Under the battery and water tank of a driverless sweeper, a 3 mm deck plate needs support between two chassis cross members. Their facing sides are 400 apart, they are 50 high, and the plate lies on their top faces. Two of these supports run fore and aft, centred 95 to each side of the machine's centreline; air openings in the plate start 125 out. Together they may have to carry half of a 75 kg battery and a full tank of 700 N, with 2.5-fold shocks from solid tyres. The frame around them is welded steel and lives in road spray. We need 400 a year.

I take the worst case as one support carrying half of everything at mid-span: (368 + 700) / 2 × 2.5 = 1,335 N. Over 400 that bends it with 1,335 × 0.4 / 4 = 134 N m.

A 50 × 30 × 3 box tube in S235, standing upright, has a section modulus of about 5.4 cm³, so it sees 25 MPa. A lighter section would carry that. This one is exactly as high as the cross members, so the deck plate lies flat on all of them and can be welded along the tube with no packing.

At 30 wide and centred 95 out, it ends at 110, which is 15 short of the air openings. The part is one square-cut length of 400 with no holes. It is sawn, set in the frame jig, welded at both ends and powder coated with the frame.

CAD program (CadQuery, mm):

```python
"""Deck beam."""

import cadquery as cq

RAIL_W = 30
RAIL_H = 50
TUBE_WALL, TUBE_R = 3, 4
CROSS_Y = (435, 795, 1225)


def rounded_bar(w, length, h, r):
    return (
        cq.Workplane("XY")
        .box(w, length, h, centered=(True, False, True))
        .edges("|Y")
        .fillet(r)
    )


def make_deck_beam():
    length = CROSS_Y[2] - CROSS_Y[1] - RAIL_W
    bore = rounded_bar(
        RAIL_W - 2 * TUBE_WALL, length, RAIL_H - 2 * TUBE_WALL, TUBE_R - TUBE_WALL
    )
    return rounded_bar(RAIL_W, length, RAIL_H, TUBE_R).cut(bore)


result = make_deck_beam()
```
